When a front wheel of a delivery robot hits a kerb, the axle beam tries to twist backwards, and a stop on each side must catch it. This part carries that stop: an M10 x 25 hexagon screw, head 6.4 mm high, with a 5 mm lock nut, set so that its head stands 0.3 mm off a greased pad. Measured back from the beam's middle, the pad's face is at 18 mm and the steel frame plate that the part stands on is at 171 mm; its axis lies 104 mm from the centre line. The axis rises 3° toward the beam and the plate is upright, so the part's square foot is set at 170.7 mm, 0.1 to 1 mm clear of the plate, and the weld fills the gap. A level 4 mm steel web props its inner side over the 90 mm next to the plate. The hit is 5.4 kN, and the pad may slide up or down across the screw meanwhile. 50 a year.

A round bar of S355, faced and tapped on the lathe, is all this needs. It welds to the plate and the web as well as S235 does.

The push itself is mild: 5.4 kN on a 16 mm bar is 27 MPa. The diameter matches the screw's head and lock nut, both 16 mm across flats. The sliding pad is the harder case, because a level web hardly props the post up and down. With a friction of 0.1 on the greased pad, 0.54 kN at 152 mm from the plate makes 82 N m, or 204 MPa, and 231 with the push. S235 yields at 235, so it would only just bear that. Where the grease is wiped thin, though, the friction can reach 0.15, which makes 306 MPa, and 333 with the push. That is 98 over the yield of S235, so the bar is S355, which yields at 355. This leaves only 22 MPa, or 6%, so it still needs a test: with the post welded to its plate and web, 5.4 kN along the screw and 0.81 kN up or down across its head must not leave it bent.

The post is 138 mm long. That leaves 8 mm up to the screw's head: 5 for the lock nut and 3 to adjust with. The M10 thread is 24 mm deep, the screw enters 17, and the rest lets it go further in.

CAD program (CadQuery, mm):

```python
"""Thrust post, of S355 steel. Z = 0 is its foot at the plate, and Z runs forward to the screw; THRUST_X gives its two ends from the beam's middle, negative to the rear."""

import cadquery as cq

THRUST_D = 16
THRUST_X = (-170.7, -32.7)
PITCH = {3: 0.5, 4: 0.7, 5: 0.8, 6: 1, 8: 1.25, 10: 1.5, 12: 1.75, 16: 2, 35: 1.5}


def tapped(body, d, depth):
    """Blind threads, drilled three pitches deeper."""
    body = body.faces(">Z").workplane().hole(d, depth)
    return body.faces(">Z").workplane().hole(core(d), depth + 3 * PITCH[d])


def core(d):
    return round(d - PITCH[d] + 0.01, 1)


r, length = THRUST_D / 2, THRUST_X[1] - THRUST_X[0]
post = cq.Workplane("XY").circle(r).extrude(length).faces(">Z").edges().chamfer(0.5)
post = tapped(post, 10, 24)

result = post
```
